Pull-up handles on a gym cage are carried by this overhead tube, which is welded between two end flanges whose facing sides are 1,105 mm apart. From its centre, two 25 mm bars pass through it front to rear at 130 mm to each side, rising 8 degrees towards the front, and two more pass vertically at 349 mm to each side and 14 mm forward of the axis; 45 mm square braces are welded to its front face, centred 352.5 mm to each side. Each front handle may carry 750 N at 240 mm ahead of the tube's axis. The welded assembly is coated for indoor use, and we need 600 tubes a year.

Each front handle twists the tube with 750 x 0.24 = 180 N m, so I lay a 75 x 45 x 3 mm S355 tube with its wide side level. The handle then bears in walls 72 mm apart between their middles, with about 2.5 kN on each. Turned on edge, the same tube would give 42 mm and 4.3 kN.

Taken as simply supported, the tube bends with 750 x 0.4225 = 317 N m, which is about 33 MPa at the handle seats. Stock tube is ample.

It is sawn to 1,105 mm. The four seats are bored 25.25 mm through both walls in a jig, which holds the handles at their angles for welding. A 12 mm hole centred on each end leaves half-round notches in the top and bottom walls. They vent the tube once the flanges, which have a 22 mm drain hole in the middle, are bolted against the cage's rails and its ends are closed.

The model, in CadQuery:

```python
"""Upper cross tube."""

import cadquery as cq

WALL = 3
TUBE_R = 5
SMALL_W, SMALL_H = 45, 75                         # this tube's height and its depth from front to rear; the cage's rails beyond the flanges are 45 wide too
PLATE_T = 8
NOTCH_D = 12                                      # vents at the tubes' ends
WIDTH = 1166
UPPER_L = WIDTH - SMALL_W - 2 * PLATE_T
CORE_HOLE = 25.25
CURVED_X = 130
CURVED_RISE = 8
HANGING_X = 349
HANGING_Y = -14
SIDES = (-1, 1)


def box_tube(w, h, length, wall=WALL):
    """Rectangular tube along x, w along y."""
    outer = cq.Workplane("XY").box(length, w, h).edges("|X").fillet(TUBE_R)
    inner = (
        cq.Workplane("XY")
        .box(length, w - 2 * wall, h - 2 * wall)
        .edges("|X")
        .fillet(TUBE_R - wall)
    )
    return outer.cut(inner)


def drill(plane, d, places):
    return cq.Workplane(plane).pushPoints(places).circle(d / 2).extrude(SMALL_H, both=True)


notches = drill("XY", NOTCH_D, [(s * UPPER_L / 2, 0) for s in SIDES])
curved = drill("XZ", CORE_HOLE, [(s * CURVED_X, 0) for s in SIDES]).rotate(
    (0, 0, 0), (1, 0, 0), -CURVED_RISE
)
hanging = drill("XY", CORE_HOLE, [(s * HANGING_X, HANGING_Y) for s in SIDES])

result = box_tube(SMALL_H, SMALL_W, UPPER_L).cut(notches).cut(curved).cut(hanging)
```
